Sixty times a year we need the underside of a drone's left wing panel. x runs aft from the fuselage's nose, y outward from its centreline.

The panel spans y 221 to 1889.5. Ribs give the aerofoil, 14% thick with 2% camber: nose x 810 and chord 390 at y 220, nose 852 and chord 286 at y 1890. An upper skin meets it along the chord plane, with an 8 mm rod behind the front seam. Foam webs, 4 mm thick, support it every 40 to 53 mm; behind the last one, up to 71 mm is free to the trailing edge.

At y 779 a boom bolts on from below, against blocks of 25 x 18 at x 950 and 1095, and its 64 x 18 plug enters at x 1030. The aileron is 700 long, with a round nose of 10.7 radius on a hinge 3.5 above the chord plane at x 1086, y 1500, which runs 2.1° forward toward the tip. A servo cover, 64 x 70 with 5 mm corners, lies 77 ahead of the hinge and 19 inboard of the aileron's middle.

Air load reaches 0.85 kPa.

With webs every 40 to 53 mm, the skin only has to bridge short strips. At 0.85 kPa the widest strip between webs, 49 mm clear, bends by about 0.06 mm in 1 mm polycarbonate. The 71 mm behind the last web, held at the trailing edge by the upper skin, bends by 0.5 mm at most, at a stress of 3 MPa, so 1 mm is enough. Thermoforming gives a 1.67 m panel from one cheap tool, and the shape opens toward the chord plane, so it releases.

The skin stops 0.09 mm short of that plane, which leaves room for the upper skin.

The cut-outs are routed afterwards. Windows of 27 x 20 mm let the boom's saddles bear on the blocks and not on plastic. The plug's window is 68 x 22 mm. The aileron's bay is 701.8 mm long, 0.9 mm clear at each end. Its front edge ends 5 mm ahead of the hinge, so the skin laps over the aileron's round nose and hides the gap. The servo's opening has 0.4 mm all round the cover. The cut-outs' inner corners are rounded, and the outside is painted against sunlight.

The model, in CadQuery:

```python
"""Left lower wing skin. Here y runs to the right, so the panel lies at negative y; z runs up from the chord plane."""

import math
import cadquery as cq

SEAM = 0.09  # each skin stops this far from its parting plane
ROOT_Y, JOINT_Y, TIP_Y, PANEL_GAP = 220, 1890, 2300, 1
ROOT_NOSE, ROOT_CHORD, TIP_NOSE, TIP_CHORD = 810, 390, 862, 260
WING_FOIL = (0.14, 0.02)
SKIN, EDGE = 1.0, 0.3  # a trailing edge is 2 x (skin + EDGE) thick
SPAR_X = 950
REAR_SPAR_X = 1095
BOOM_Y = 779
SEAT_WINDOW = (27, 20, 2)
PLUG_X = 1030
PLUG = (64, 18, 22)
FLAP_CHORD = 66
FLAP_COVE = 5
FLAP_PLAY = 0.9
AILERON_Y = 1500
AILERON_L = 700
AILERON_Z = 3.5
PUSHROD = 87
SERVO_AXIS = 10
COVE_R = 2
SERVO_COVER = (64, 70, 5)
SERVO_COVER_GAP = 0.4
WELL_X, WELL_Y = SERVO_AXIS - PUSHROD, 19  # the cover's middle, from the hinge and from the aileron's middle


def foil_point(u, chord, foil, skin=SKIN, inset=0.0):
    """(x, z) on an aerofoil: u is -1 under the trailing edge, 0 at the nose and 1 over the trailing edge."""
    def on(u):
        s = u * u
        half = 5 * foil[0] * chord * (0.2969 * abs(u) - 0.126 * s - 0.3516 * s ** 2 + 0.2843 * s ** 3 - 0.1036 * s ** 4) + (skin + EDGE) * s
        return s * (chord - skin), math.copysign(half, u) + 4 * foil[1] * chord * s * (1 - s) * (1.2 - 0.45 * s)
    (x, z), (x0, z0), (x1, z1) = on(u), on(u - 1e-4), on(u + 1e-4)
    step = math.hypot(x1 - x0, z1 - z0)
    return x + inset * (z1 - z0) / step, z - inset * (x1 - x0) / step


def foil_wire(y, nose, chord, foil, inset=0.0):
    """An aerofoil parallel to the XZ plane with its nose at x = nose."""
    points = [(nose + x, z) for x, z in (foil_point(k / 14, chord, foil, inset=inset) for k in range(-14, 15))]
    outline = cq.Workplane("XZ", origin=(0, y, 0)).spline(points, parameters=list(range(len(points))))
    if not inset:
        outline = outline.spline([points[-1], (nose + chord, 0), points[0]], parameters=[0, 1, 2])
    return outline.close().val()


def wing_plan(y):
    """Leading edge and chord at a station of the span."""
    share = (y - ROOT_Y) / (TIP_Y - ROOT_Y)
    return ROOT_NOSE + (TIP_NOSE - ROOT_NOSE) * share, ROOT_CHORD + (TIP_CHORD - ROOT_CHORD) * share


def wing_body(y0, y1, inset=0.0):
    wires = [foil_wire(-y, *wing_plan(y), WING_FOIL, inset=inset) for y in (y0, y1)]
    return cq.Workplane(obj=cq.Solid.makeLoft(wires, True))


SWEEP = math.degrees(math.atan((ROOT_NOSE + ROOT_CHORD - TIP_NOSE - TIP_CHORD) / (TIP_Y - ROOT_Y)))  # of the trailing edge
AILERON_X = sum(wing_plan(AILERON_Y)) - FLAP_CHORD
AILERON_BAY = AILERON_L / 2 + FLAP_PLAY


def aileron_plane():
    """On the hinge, at the aileron's middle."""
    return cq.Workplane("XY", origin=(AILERON_X, -AILERON_Y, AILERON_Z)).transformed(rotate=(0, 0, -SWEEP))


def cove(length):
    """The cut-out for a control surface, from its hinge."""
    return (
        aileron_plane()
        .center((FLAP_CHORD + 10 - FLAP_COVE) / 2, 0)
        .box(FLAP_CHORD + 10 + FLAP_COVE, length, 80)
        .edges("|Z")
        .fillet(COVE_R)
    )


def well_prism(length, width, radius):
    """Upright through a servo's well, drawn from the hinge."""
    return aileron_plane().center(WELL_X, WELL_Y).box(length, width, 80).edges("|Z").fillet(radius)


WELL_OPENING = (SERVO_COVER[0] + 2 * SERVO_COVER_GAP, SERVO_COVER[1] + 2 * SERVO_COVER_GAP, SERVO_COVER[2] + SERVO_COVER_GAP)

MAIN_SPAN = (ROOT_Y + PANEL_GAP, JOINT_Y - PANEL_GAP / 2)
BOOM_WINDOWS = {PLUG_X: (PLUG[0] + 4, PLUG[1] + 4, 3), SPAR_X: SEAT_WINDOW, REAR_SPAR_X: SEAT_WINDOW}  # in the lower skin


def make_wing_skin():
    y0, y1 = MAIN_SPAN
    skin_room = cq.Workplane("XY", origin=(0, -y1, -100)).box(3000, y1 - y0, 100 - SEAM, centered=False)
    skin = wing_body(y0 - 5, y1 + 5).intersect(skin_room).cut(wing_body(y0 - 9, y1 + 9, SKIN))
    skin = skin.cut(cove(2 * AILERON_BAY)).cut(well_prism(*WELL_OPENING))
    for x, (length, width, radius) in BOOM_WINDOWS.items():
        window = cq.Workplane("XY", origin=(x, -BOOM_Y, -15)).box(length, width, 30).edges("|Z").fillet(radius)
        skin = skin.cut(window)
    return skin


result = make_wing_skin()
```
